Please design the carrier for a robot's control units, about 3.5 kg in all. Datum is the robot's middle, x forward, y left. It rests on four posts with M6 threads, at x 328 and 514, y ±340, tops 186 mm above the floor. Units with M4 screws stand at x 361 and 499, on y ±305, ±220, −120 and 80, and one at x 371 and 489 on y 140. A circuit board needs supports at x 365 and 485, y ±48. A sensor bracket screws down at x 514, y ±14, and cable clamps at x 347, y ±305. Cables drop near x 334, around y −180, 0 and 180, in bought oblong grommets for slots of 32 × 130 mm. A wall stands at x 299. At x 417 to 443 a moving beam rises to 182 mm. 300 yearly.

The posts stand 680 mm apart with nearly all the weight between them. A flat 3 mm sheet, 228 wide, would sag about 5.6 mm under 5 kg, its own weight included. Two edges bent down to 20 mm bring that to roughly 0.25, before the cable slots are counted. The lips point down at x 305 and 533, well away from the moving beam, which passes 4 mm under the flat. I use 5052 because it bends without cracking and carries the units' heat away; it stays bare. Everything is laser-cut before two bends. The M4 places are 5.4 mm holes for clinch nuts, so units screw down from above with nobody holding a nut below. The board's 4.2 mm holes take pressed standoffs. Three slots, 32 × 130 with 10 mm corners, fit the grommets.

The part in CadQuery (millimetres):

```python
"""Tray. x and y are the robot's; z = 0 is the underside of the flat, which rests on the posts 186 mm above the floor."""

import math
import cadquery as cq


def corners(x, y):
    return [(x, y), (-x, y), (-x, -y), (x, -y)]


def polar(radius, angle):
    return radius * math.cos(math.radians(angle)), radius * math.sin(math.radians(angle))


def around(centres, points):
    return [(x + u, y + v) for x, y in centres for u, v in points]


def pair(x, y):
    return [(x, y), (-x, -y)]


CLEAR = {3: 3.4, 4: 4.5, 5: 5.5, 6: 6.6, 8: 9, 10: 11}  # ISO 273 medium
CLINCH_HOLE, STANDOFF_HOLE = 5.4, 4.2
TRAY_T = 3
TRAY_BEND = 4
TRAY_LIP = 20
TRAY_X, TRAY_W, TRAY_PILLARS = (305, 533), 720, [(x, y) for x in (328, 514) for y in (340, -340)]
TRAY_SLOT, TRAY_SLOT_R, TRAY_SLOTS = (32, 130), 10, [(334, y) for y in (-180, 0, 180)]
CABLE_CLAMPS = [(347, 305), (347, -305)]
UNIT_EAR = 14
UNITS = {
    "Servo driver": ((110, 76, 44), [(430, 305, 0), (430, -305, 0), (430, 220, 0), (430, -220, 0)]),
    "Controller": ((110, 100, 40), [(430, -120, 0)]),
    "Safety relay": ((110, 44, 44), [(430, 80, 0)]),
    "Distribution block": ((90, 70, 44), [(430, 140, 0)]),
    "Fuse holder": ((50, 30, 30), [(-495, 275, 90)]),
    "Contactor": ((70, 46, 48), [(-405, 332, 0)]),
    "Converter": ((84, 60, 30), [(-392, 265, 0)]),
    "Braking unit": ((110, 50, 40), [(420, 358, 0)]),  # not on the tray, and neither are the three units at negative x
}
UNIT_EARS = [(x + u, y + v) for size, places in UNITS.values() for x, y, turn in places for u, v in pair(*polar(size[0] / 2 + UNIT_EAR, turn))]
UNIT_SCREWS = UNIT_EARS[:-2]
BOARD_AT = (425, 0)
BOARD_SCREWS = corners(60, 48)
BRACKET_SCREWS = [(514, 14), (514, -14)]

TRAY_NUTS = [(x, y) for x, y in UNIT_SCREWS if x > 0] + BRACKET_SCREWS + CABLE_CLAMPS

rear, front, low = TRAY_X[0], TRAY_X[1], TRAY_T - TRAY_LIP
middle = (rear + front) / 2

inside = (
    cq.Workplane("XY", origin=(middle, 0, low))
    .box(front - rear - 2 * TRAY_T, TRAY_W, -low, centered=(True, True, False))
    .edges("|Y and >Z")
    .fillet(TRAY_BEND)
)
slots = cq.Sketch().push(TRAY_SLOTS).rect(*TRAY_SLOT).reset().vertices().fillet(TRAY_SLOT_R)

tray = (
    cq.Workplane("XY", origin=(middle, 0, low))
    .box(front - rear, TRAY_W, TRAY_LIP, centered=(True, True, False))
    .edges("|Y and >Z")
    .fillet(TRAY_BEND + TRAY_T)
    .cut(inside)
    .cut(cq.Workplane("XY").placeSketch(slots).extrude(TRAY_T))
)
for points, diameter in [
    (TRAY_PILLARS, CLEAR[6]),
    (TRAY_NUTS, CLINCH_HOLE),
    (around([BOARD_AT], BOARD_SCREWS), STANDOFF_HOLE),
]:
    tray = tray.cut(cq.Workplane("XY").pushPoints(points).circle(diameter / 2).extrude(TRAY_T))

result = tray
```
